Each front track wheel of an underwater cleaning robot turns on a fixed plastic stub, and needs a replaceable bearing between the two that doesn't turn with the wheel. From the hull's wall the stub stands out 28 mm, 30.6 across at the wall and 30.0 at its end, where slots 4.5 wide and 6 deep cross its rim every 90°; two opposite ones are taken by a retaining disc, 44 across, that is screwed on at 28. The wheel is acetal; its hub reaches from 2.8 to 27, with a bore that tapers from 35.8 near the wall to 35.3. It runs at 32 rpm in water with fine grit, and a stalled drive can load it with about 400 N; 120,000 are needed a year.

Grit will wear this joint, so the wear belongs in a cheap moulded sleeve. Acetal runs in water without grease, but not well on itself: against the acetal wheel an acetal bush would squeak, and wear the wheel's bore along with the sleeve. So the bush must be moulded in HDPE, which runs on acetal in water without grease, and its mould cut for HDPE's larger shrinkage. At 400 N over 35 × 24 mm the pressure is only about 0.5 MPa.

The outside follows the hub's taper with 0.3 of play along its whole length. Inside, the bore clears the stub by 0.4, and eight thin ribs close that to 0.04, so it sits centred yet slides on by hand.

Two lugs, 4.3 wide, drop into the free pair of slots and stop it from turning. A flange 42 across and 2.5 thick keeps the wheel off the hull's wall. The sleeve ends 0.2 short of the stub, so that the disc clamps on the stub and the bush isn't squeezed. All features lie along the axis, and the mould parts at the flange.

The part in CadQuery (millimetres):

```python
"""Wheel bush, about z, which counts from the robot's middle plane: the hull's wall is at z = 152, the stub's end at 180."""

import math
import cadquery as cq

WALL = 2.5
FINE = 0.6  # least draft, on deep walls, teeth and running faces
LEAD_IN = 0.6
STUB_D = 30
STUB_END = 180
BUSH_D = 35
SIDE = 152
SIDES = (-1, 1)

SLOPE = math.tan(math.radians(FINE))
END = STUB_END - 0.2


def crush_ribs(crest, back, root, tip):
    """Eight thin ribs along z that take up a seat's play; crest and back are their radii at the tip."""
    wider = abs(tip - root) * SLOPE
    rib = (
        cq.Workplane("XZ")
        .polyline([(crest, tip), (back, tip), (back + wider, root), (crest + wider, root)])
        .close()
        .extrude(0.5, both=True)
    )
    return [rib.rotate((0, 0, 0), (0, 0, 1), 45 * (k + 0.5)) for k in range(8)]


# the drafted sleeve with its flange, bore and chamfered end
bore_r = (STUB_D + 0.4) / 2
bevel = LEAD_IN / (1 - SLOPE)
bush = (
    cq.Workplane("XZ")
    .polyline([
        (bore_r + (STUB_END - SIDE) * SLOPE, SIDE),
        (BUSH_D / 2 + 3.5, SIDE),
        (BUSH_D / 2 + 3.5, SIDE + WALL),
        (BUSH_D / 2 + (END - SIDE - WALL) * SLOPE, SIDE + WALL),
        (BUSH_D / 2 + bevel * SLOPE, END - bevel),
        (BUSH_D / 2 - LEAD_IN, END),
        (bore_r + (STUB_END - END) * SLOPE, END),
    ])
    .close()
    .revolve(360, (0, 0), (0, 1))
)

for rib in crush_ribs(STUB_D / 2 + 0.02, STUB_D / 2 + 1, SIDE, END):
    bush = bush.union(rib)

# lead-in at the bore's mouth, through the ribs too
mouth_r = (STUB_D + 0.9) / 2
lead_in = (
    cq.Workplane("XZ")
    .polyline([
        (0, SIDE),
        (mouth_r + LEAD_IN, SIDE),
        (mouth_r - 2 * LEAD_IN, SIDE + 3 * LEAD_IN),
        (0, SIDE + 3 * LEAD_IN),
    ])
    .close()
    .revolve(360, (0, 0), (0, 1))
)
bush = bush.cut(lead_in)

# lugs
lugs = (
    cq.Workplane("XY", origin=(0, 0, STUB_END - 3.2))
    .pushPoints([(0, y * (STUB_D / 2 - 0.6)) for y in SIDES])
    .rect(4.3, 3.4)
    .extrude(3)
)
bush = bush.union(lugs)

result = bush
```
